A wheeled machine cabinet has a welded frame, and this is the upright at each of its two rear corners.

- Stands between a castor plate below and a deck pad above, 538 mm apart; both are welded on and cover its ends. Each has one screw hole into the post, which is plugged for coating.
- Takes four rails of 60 mm square steel tube with 4 mm wall, two on each of two adjacent faces. Their centrelines are 30 mm from the post's ends, and their outer faces must come flush with the post.
- The whole machine weighs 450 kg. On an uneven floor two opposite corners may carry it, so allow 2.2 kN down each post.
- The frame is powder-coated and oven-cured after welding, then stands indoors.
- 24 a year.

Flush rails settle the outside at 60 mm square, so I use the rails' own tube: S235, 4 mm wall, sawn to 538 mm. One stock size then serves the joint, and equal walls weld without burning through the thinner side.

Strength is no issue. The section is about 870 mm², so 2.2 kN gives 2.5 MPa. A thinner wall would carry the load too, but it would no longer match the rails at the weld.

With their screw holes plugged, the plates close both ends. Air heated in the oven would push at the plugs and blow through the coating, so one 5.5 mm vent goes through a single wall. It sits at half height, well away from the rail joints, and can face into the cabinet. The ends are sawn square and deburred by hand. Nothing else needs machining.

The part in OpenSCAD (millimetres):

```openscad
// Rear post.

$fn = 96;

TUBE = 60;
TUBE_WALL = 4;
TUBE_R = 6;
VENT_D = 5.5;

length = 538;

eps = 0.01;

module rounded_square(width, radius) {
    offset(r = radius)
        square(width - 2 * radius, center = true);
}

// Along z about its middle, with a vent hole toward +y.
module frame_tube(length) {
    difference() {
        linear_extrude(height = length, center = true)
            difference() {
                rounded_square(TUBE, TUBE_R);
                rounded_square(TUBE - 2 * TUBE_WALL, TUBE_R - TUBE_WALL);
            }
        translate([0, TUBE / 2 + eps, 0])
            rotate([90, 0, 0])
                cylinder(d = VENT_D, h = TUBE_WALL + 2 * eps);
    }
}

frame_tube(length);
```
